- The far-side pivot of a robot's wrist, fixed in one cheek of a fork. The wrist swings ±120° about it.
- Datum: the pivot axis and the cheek's outer face, depths measured inward.
- Cheek: 7 mm thick, bored 56 H7, four M3 threads on a 64 mm circle.
- Bearing 40 × 52 × 7 mm, from 8.5 to 15.5 mm deep. Its outer ring sits in the wrist and floats; the inner ring must stay put.
- Two cable leads pass through along the axis, within 12.5 mm of it, and bend away outside.
- Radial load 1 kN: 70 N m of forearm torque over 70 mm between the wrist's two bearings.
- Spatter reaches the gap between cheek and wrist.
- Quantity: 400 a year.

The bearing must run true to the cheek, so journal, pilot and bore are turned in one chucking. C45 gives a hard-wearing press seat.

The journal is 40.01 mm, a light press for the inner ring, and 7 mm long. A 44 mm shoulder locates the ring without touching its seal. The 32 mm bore leaves a 4 mm wall, which 1 kN barely stresses: about 4 N m on 3,700 mm³ gives 1 MPa. The leads have room to twist.

The 56 mm pilot runs on through the cheek to 0.6 mm from the bearing. Its end face covers the whole outer ring, and so keeps spatter off.

A flange, 72 mm across and 4 mm thick, takes the four screws. The outer mouth of the bore has a 9 mm chamfer, so that the leads don't bend over a sharp edge.

The model, in build123d:

```python
"""Bearing seat. Its origin is on the pivot axis, in the cheek's outer face; z points outward, so depths into the cheek are negative.
FORK_GAP, CABLE_FLOOR and WRIST_HALF are measured from the middle of the fork."""

import math
from typing import NamedTuple
from build123d import *

SEAM = 1.5  # running gap between two links
PLAY = 0.04  # comes off a pilot that enters an H7 bore
FORK_GAP = 35
CABLE_FLOOR = 42
BEARING = (40, 52, 7)
BEARING_PRESS = 0.01
SEAT_GAP = 0.6
SEAT_FLANGE, SEAT_PILOT, SEAT_CIRCLE, SEAT_BORE = 72, 56, 64, 32
WRIST_HALF = FORK_GAP - SEAM
WAYS = {"+X": (1, 0, 0), "-X": (-1, 0, 0), "+Y": (0, 1, 0), "-Y": (0, -1, 0), "+Z": (0, 0, 1), "-Z": (0, 0, -1)}
PITCH = {2: 0.4, 2.5: 0.45, 3: 0.5, 4: 0.7, 5: 0.8, 6: 1, 8: 1.25, 10: 1.5, 12: 1.75, 16: 2}
CLEAR = {2.5: 2.9, 3: 3.4, 4: 4.5, 5: 5.5, 6: 6.6, 8: 9, 10: 11}
TAP_DRILL = {2.5: 2.05, 3: 2.5, 4: 3.3, 5: 4.2, 6: 5, 8: 6.8, 10: 8.5, 12: 10.2, 16: 14}


def face(way, x=0, y=0, z=0):
    """A face through that point, looking that way. Its first axis is x, or y where it looks along x."""
    return Plane((x, y, z), x_dir=(0, 1, 0) if way[1] == "X" else (1, 0, 0), z_dir=WAYS[way])


def polar(r, angle):
    return r * math.cos(math.radians(angle)), r * math.sin(math.radians(angle))


def ring(circle, count, first=None):
    """A bolt circle, with its holes half a step off the axes unless the first one's angle is given."""
    return [polar(circle / 2, (180 / count if first is None else first) + k * 360 / count) for k in range(count)]


def outline(*corners):
    """A flat shape through corners (u, v), or (u, v, radius) where they are rounded."""
    points, path = [Vector(c[0], c[1]) for c in corners], []
    for k, (c, p) in enumerate(zip(corners, points)):
        a, b = (points[k - 1] - p).normalized(), (points[(k + 1) % len(points)] - p).normalized()
        r, half = c[2] if len(c) > 2 else 0, math.radians(a.get_angle(b)) / 2
        path.append([p + a * (r / math.tan(half)), p + (a + b).normalized() * (r / math.sin(half) - r), p + b * (r / math.tan(half))] if r else [p])
    edges = []
    for here, there in zip(path, path[1:] + path[:1]):
        if len(here) > 1:
            edges.append(Edge.make_three_point_arc(*here))
        edges.append(Edge.make_line(here[-1], there[0]))
    shape = Face(Wire(edges))
    return shape if shape.normal_at().Z > 0 else -shape


def turned(*corners, on=Plane.XY):
    """A round body about the plane's normal, from corners (radius, height) or (radius, height, fillet)."""
    return on * Solid.revolve(Plane.XZ * outline(*corners), 360, Axis.Z)


def chamfered(*corners):
    """The profile of a turned piece; a third figure at a corner is its chamfer."""
    points, profile = [Vector(c[0], c[1]) for c in corners], []
    for k, (c, p) in enumerate(zip(corners, points)):
        sides = [p + (q - p).normalized() * c[2] for q in (points[k - 1], points[(k + 1) % len(points)])] if len(c) > 2 else [p]
        profile += [(round(q.X, 4), round(q.Y, 4)) for q in sides]
    return profile


def prism(shape, low, high, on=Plane.XY):
    return on * Solid.extrude(Pos(0, 0, low) * shape, (0, 0, high - low))


class Facing(NamedTuple):
    """All that stands over the face within the shape is taken off."""
    name: str
    face: Plane
    shape: Face
    over: float = 8


class Pocket(NamedTuple):
    name: str
    face: Plane
    shape: Face
    depth: float
    over: float = 0


class Seat(NamedTuple):
    """A round step. A fit is H7 and has a lead-in at the depth given as its mouth, unless that lies over the face."""
    name: str
    face: Plane
    d: float
    depth: float
    at: tuple = (0, 0)
    over: float = 0
    mouth: float = None


class Groove(NamedTuple):
    """A ring between two radii, in the floor of a step that is so deep."""
    name: str
    face: Plane
    inner: float
    outer: float
    depth: float
    step: float


class LeadIn(NamedTuple):
    """The chamfer of a fit that is bored from its other end, in line with another."""
    name: str
    face: Plane
    d: float
    at: tuple = (0, 0)
    mouth: float = 0


class Holes(NamedTuple):
    """Drilled, tapped or reamed to that depth; head is the diameter and depth of a counterbore, which may start over the face."""
    name: str
    face: Plane
    points: list
    d: float
    depth: float
    how: str = "drill"
    through: bool = True
    head: tuple = None
    over: float = 0
    fine: float = None  # the pitch, where it isn't the coarse one
    reach: float = None  # how far the tap drill goes on, to open a passage


LEAD_IN = 0.5


def tap_drill(cut):
    return cut.d - cut.fine if cut.fine else TAP_DRILL[cut.d]


def machine(cuts):
    """Takes the features off the part that is being built."""
    for cut in cuts:
        if isinstance(cut, Facing):
            tools = [prism(cut.shape, 0, cut.over, cut.face)]
        elif isinstance(cut, Pocket):
            tools = [prism(cut.shape, -cut.depth, cut.over, cut.face)]
        elif isinstance(cut, Groove):
            tools = [turned((cut.inner, -cut.depth), (cut.outer, -cut.depth), (cut.outer, -cut.step), (cut.inner, -cut.step), on=cut.face)]
        elif isinstance(cut, LeadIn):
            tools = [cut.face * turned((0, -2 * LEAD_IN), (cut.d / 2 - LEAD_IN, -2 * LEAD_IN), (cut.d / 2 + LEAD_IN, 0), (0, 0))]
        elif isinstance(cut, Seat):
            r = cut.d / 2
            rim = [(r, cut.over)] if cut.mouth is None else [(r, -cut.mouth - LEAD_IN), (r + LEAD_IN, -cut.mouth)]
            tools = [cut.face * Pos(*cut.at) * turned((0, -cut.depth), (r, -cut.depth), *rim, (0, rim[-1][1]))]
        else:
            r, steps = cut.d / 2, [(0, -cut.depth)]
            if cut.how == "tap" and not cut.through:
                bottom = -(cut.reach or cut.depth + 2 * PITCH[cut.d])
                steps = [(0, bottom), (tap_drill(cut) / 2, bottom), (tap_drill(cut) / 2, -cut.depth)]
            rim = [(r, -cut.head[1]), (cut.head[0] / 2, -cut.head[1]), (cut.head[0] / 2, cut.over)] if cut.head else [(r, cut.over)]
            hole = turned(*steps, (r, -cut.depth), *rim, (0, cut.over))
            tools = [cut.face * Pos(*p) * hole for p in cut.points]
        add(tools, mode=Mode.SUBTRACT)


SEAT_THICK, BEARING_AT, JOURNAL = 4, WRIST_HALF - BEARING[2], (BEARING[0] + BEARING_PRESS) / 2
SEAT_SHOULDER = WRIST_HALF - CABLE_FLOOR
BEARING_SEAT = chamfered((SEAT_BORE / 2, BEARING_AT - CABLE_FLOOR, 1), (JOURNAL, BEARING_AT - CABLE_FLOOR, 0.5), (JOURNAL, SEAT_SHOULDER), (BEARING[0] / 2 + 2, SEAT_SHOULDER),
                         (BEARING[0] / 2 + 2, SEAT_SHOULDER + SEAT_GAP), ((SEAT_PILOT - PLAY) / 2, SEAT_SHOULDER + SEAT_GAP, 0.5), ((SEAT_PILOT - PLAY) / 2, 0), (SEAT_FLANGE / 2, 0),
                         (SEAT_FLANGE / 2, SEAT_THICK, 0.5), (SEAT_BORE / 2, SEAT_THICK, 9))
BEARING_SEAT_CUTS = [Holes("screw holes", face("+Z", z=SEAT_THICK), ring(SEAT_CIRCLE, 4), CLEAR[3], SEAT_THICK)]
profile = BEARING_SEAT
cuts = BEARING_SEAT_CUTS

with BuildPart() as piece:
    with BuildSketch(Plane.XZ):
        Polygon(*profile, align=None)
    revolve(axis=Axis.Z)
    machine(cuts)

result = piece.part
```
